This part is the side wall of a tilting toy launcher, and it also hangs the launcher on its pins. Quantity: 40,000 a year.

Datum is the hinge axis; x is forward and y up, in mm:
- Hinge: a fixed 2 mm pin at (0, 0), on which the wall turns.
- Lift pin: 2 mm, at (110, −3), held fast in the wall.
- Two plates, 2.5 thick and 22 apart inside. The lower one's underside is at y = 9. Both have slots of 11 by 2.1 at x = 0, 66 and 110.

The launcher's weight makes 17 N mm about the hinge, lifting takes 0.6 N, and a shot briefly kicks back on the hinge with up to 6 N, all shared by two walls. If a child holds the launcher down and pushes hard on the hand pump, the lift cylinder presses on the lift pin with 10 N and the hinge takes about as much, again shared by two walls. A child presses the box together without glue, and the plates should close down evenly.

Both pins lie below the lower plate, so something must pass through it. The slots at 0 and 110 mm are already in line with the pins, so the wall's own tabs grow into lugs there and no brackets are needed. The steady loads are tiny, and 2.5 mm paper-faced foam board, die cut, carries them; the kick's 3 N on 5 mm² of hinge hole is to be tested, and so are the 5 N that each pin hole takes, on the same area, when the launcher is held down.

Each lug is 11 mm wide and reaches 16 mm below the plate. The hinge hole is 2.3 mm and runs free; the lift pin's hole is 1.6 mm and grips. There is 5.8 mm of board below the first and 3.2 mm below the second.

To let the plates close evenly, only short seats beside each tab have the full 22 mm height. Between them the wall is 0.7 mm lower on each edge, so an uneven cut there can't hold a plate off. The wall is 151.5 mm long.

CAD program (build123d, mm):

```python
"""Launcher wall."""

from build123d import *

BOARD = 2.5
TAB, PROUD = 11, 0.5  # width of a tab, and how far it stands out of its slot
PINCH = 0.4  # slots are this much narrower than the board, and fixed pin holes than the wire
CORNER, NIB = 2, 0.5  # radii of the lugs' corners, and of the wall's, seats' and tab tips'
WIRE = 2  # both pins
RUN_HOLE = 2.3
GRIP_HOLE = WIRE - PINCH
UNDERSIDE = 9
BOX_HIGH = 22
WALL_REAR, WALL_LENGTH = -18.5, 151.5
LIFT_AT, MID_TAB = (110, -3), 66
WALL_TABS = (0, MID_TAB, LIFT_AT[0])
LUG_LENGTH = 16
SEAM, TAB_SEAT = 0.7, 1.5  # the plates lie on a seat each side of every tab, and an open seam runs between the seats
BORE_HEIGHT = UNDERSIDE + BOARD + BOX_HIGH / 2

with BuildPart() as wall:
    with BuildSketch():
        with Locations((WALL_REAR + WALL_LENGTH / 2, BORE_HEIGHT)):
            RectangleRounded(WALL_LENGTH, BOX_HIGH - 2 * SEAM, NIB)
        with Locations(*[(x, BORE_HEIGHT) for x in WALL_TABS]):
            RectangleRounded(TAB + 2 * TAB_SEAT, BOX_HIGH, NIB)
            RectangleRounded(TAB, BOX_HIGH + 2 * (BOARD + PROUD), NIB)
        with Locations((0, UNDERSIDE - LUG_LENGTH), (LIFT_AT[0], UNDERSIDE - LUG_LENGTH)):
            RectangleRounded(TAB, LUG_LENGTH + BOX_HIGH, CORNER, align=(Align.CENTER, Align.MIN))
        Circle(RUN_HOLE / 2, mode=Mode.SUBTRACT)
        with Locations(LIFT_AT):
            Circle(GRIP_HOLE / 2, mode=Mode.SUBTRACT)
    extrude(amount=BOARD / 2, both=True)

result = wall.part
```
